A loader's hydraulic tank is built against the outside of its frame, and this part is its outer wall. From the floor under the steering hinge, x to the rear, y outward and z up, the frame's face lies at y 720; ahead of x 360 it begins only at z 930, so that the steering lugs can swing below it. The rear tyre begins at x 1,360 and the tunnel side allows y 1,910. At full lock the front mudguard swings up to a line through x 110, y 1,900 and x −460, y 1,270. The wall runs from the frame's belly at z 570 to its deck at z 2,400; oil stands above a floor at z 1,400. It needs a 320 mm cleaning opening at x 750, z 1,750, with eight M12 bolts on a 370 mm circle, and two 60 mm sight glasses at x 1,050, z 2,050 and 2,200. The cutting table takes 4 m. Ten a year, among falling rock.

The mudguard's sweep gives the plan its slanted front. From the outer side at y 1,900 the wall leans forward to a nose near x −120 and returns to the frame at x 200. That wins oil volume ahead of a square box and still clears the guard. At the back it stops at x 1,300, 60 mm short of the tyre.

The wall is one laser-cut strip of S355, rolled at four corners to a radius of 140 mm. Unrolled it is about 3.6 m long, so it fits the table, and the only upright seams are the two at the frame. Fewer seams mean fewer leaks. The front seam starts at z 930, where the frame does; the edge below it hangs free, well under the oil's floor.

A metre of oil presses with less than 9 kPa, which bends the largest flat face with about 20 MPa at 15 mm. Thinner plate would hold the oil; the rest of the thickness is for rock and tunnel walls. The cleaning opening and its 13.5 mm bolt holes lie in the flat outer side. That side leaves 10 mm to the tunnel's limit, and a 10 mm cover fills it: hexagon heads of M12 would stand 7.5 mm past the limit. The cover must therefore be held by countersunk M12 x 40 screws, flush with its face; their heads are 7.4 mm deep and stay within its 10 mm. The cover's designer is asked for these screws and for eight countersinks of 90 degrees, 27 mm wide at the face; neither is drawn yet. The wall's own holes stay plain, and behind them each screw has 15 mm of thread in a tapped ring that is welded inside the wall. The sight glasses are welded into holes of 60.3 mm.

CAD program (CadQuery, mm):

```python
"""Tank shell."""

import cadquery as cq

CLEAR = {8: 9, 10: 11, 12: 13.5, 16: 17.5, 20: 22, 24: 25}
WELD_GAP = 0.3  # a laser-cut hole is this much wider than what is welded into it
BODY_OUT = 1900
MAIN_IN = 680
MAIN_T = 40
BELLY_Z = 570
DECK_Z = 2400
MAIN_OUT = MAIN_IN + MAIN_T
TANK_T, CORNER_R = 15, 140
SIDE_PLAN = [(170, 900), (-150, 1270), (170, BODY_OUT)]  # the tank's slanted front: the front mudguard swings up to it
TANK_WRAP = [
    (1300, MAIN_OUT), (1300, BODY_OUT), SIDE_PLAN[2], SIDE_PLAN[1], (200, 870),
    (200, MAIN_OUT)
]
TANK_HATCH = (750, 1750)
TANK_OPENING = 320
TANK_BOLTS = (370, 8)  # plain holes: the countersinks for the screws' heads belong in the cover
SIGHT_GLASSES = [(1050, 2050), (1050, 2200)]
SIGHT_D = 60

shell = (
    cq.Workplane("XY", origin=(0, 0, BELLY_Z))
    .polyline(TANK_WRAP)
    .close()
    .extrude(DECK_Z - BELLY_Z)
    .edges("|Z and (not <Y)")
    .fillet(CORNER_R)
    .faces("<Y or <Z or >Z")
    .shell(-TANK_T)
)

bolt_circle, bolt_count = TANK_BOLTS
shell = (
    shell.copyWorkplane(cq.Workplane("XZ", origin=(0, BODY_OUT, 0)))
    .pushPoints([TANK_HATCH])
    .circle(TANK_OPENING / 2)
    .cutBlind(TANK_T)
    .pushPoints(SIGHT_GLASSES)
    .circle((SIGHT_D + WELD_GAP) / 2)
    .cutBlind(TANK_T)
    .center(*TANK_HATCH)
    .polarArray(bolt_circle / 2, 0, 360, bolt_count)
    .circle(CLEAR[12] / 2)
    .cutBlind(TANK_T)
)

result = shell
```
